A telescopic boom works in rain and mud, and its greased screw lies inside. Something at the mouth must strip water and grit off the inner tube as it draws in.

- Inner tube: 40 mm square with 5 mm corner radii, drawn to ±0.2 mm. It slides 600 mm at 25 mm/s.
- The part sits on the flat end of a plastic guide, 55 mm square with 8 mm corners, which has a 40.4 mm square opening.
- A steel plate with a 43 mm square opening clamps it from outside, by four M3 screws. These stand on the square's diagonals, on a 62 mm pitch circle.
- Grease on one side, water and grit on the other.
- It wears, and must be cheap to replace.
- Needed: 25 a year.

Grease rules out natural rubber, so I take nitrile sheet of 70 Shore A, 3 mm thick. A flat frame cut from it needs no mould, which 25 pieces a year would not repay.

The opening is 38.8 mm square, 1.2 mm less than the tube, and keeps the tube's 5 mm corners. For a tube that lies centred, 39.6 mm with 4.8 mm corners would do: even at its lower limit of 39.8 mm it would be gripped by 0.2 mm across.

But the tube stands on its corner, and the boom's load lays it on the two lower sides of the guide's 40.4 mm opening. The upper sides of a 40 mm tube then stand 40 - 20.2 = 19.8 mm from the middle and would only just touch the lip of a 39.6 mm opening; those of a 39.8 mm tube stand at 19.6 mm and would leave a gap of 0.2 mm, which widens to 0.37 mm at the top corner, where rain and grit get in. At 38.8 mm the lip stands 19.4 mm from the middle. It grips the upper sides and the top corner by at least 0.2 mm, the lower sides by 0.8 mm and the bottom corner by 1.1 mm. If the corners shrank to 4.4 mm with the opening, the top one of a 39.8 mm tube would be gripped by only 0.03 mm.

Along the sides, the clamping plate's edge stands 2.1 mm back from the lip. That strip can bend outward as the tube comes out. As the tube draws in, the guide backs the strip, and its edge scrapes.

Outside, the frame is 57 mm square and covers the guide's end. The four 3.4 mm holes lie in the corners, where the frame is widest.

CAD program (OpenSCAD, mm):

```openscad
// Mouth wiper. Its lip grips the inner tube, and strips water and grit off it.

$fn = 96;

CLEAR_3 = 3.4;
OUTER = 55;
OUTER_R = 8;
INNER = 40;
INNER_R = 5;
WIPER_FREE = 3;
WIPER_GRIP = 1.2;  // reaches the tube's upper sides while it lies on the guide's lower ones
WIPER_PCD = 62;

opening = INNER - WIPER_GRIP;
t = WIPER_FREE;

module polar(pcd, count, start = 45) {
    for (k = [0 : count - 1])
        rotate(start + 360 * k / count)
            translate([pcd / 2, 0])
                children();
}

module diamond(across, r) {
    rotate(45)
        offset(r = r)
            square(across - 2 * r, center = true);
}

linear_extrude(height = t)
    difference() {
        diamond(OUTER + 2, OUTER_R);
        diamond(opening, INNER_R);  // the tube's own radius, to grip its top corner too
        polar(WIPER_PCD, 4, 0) circle(d = CLEAR_3);
    }
```
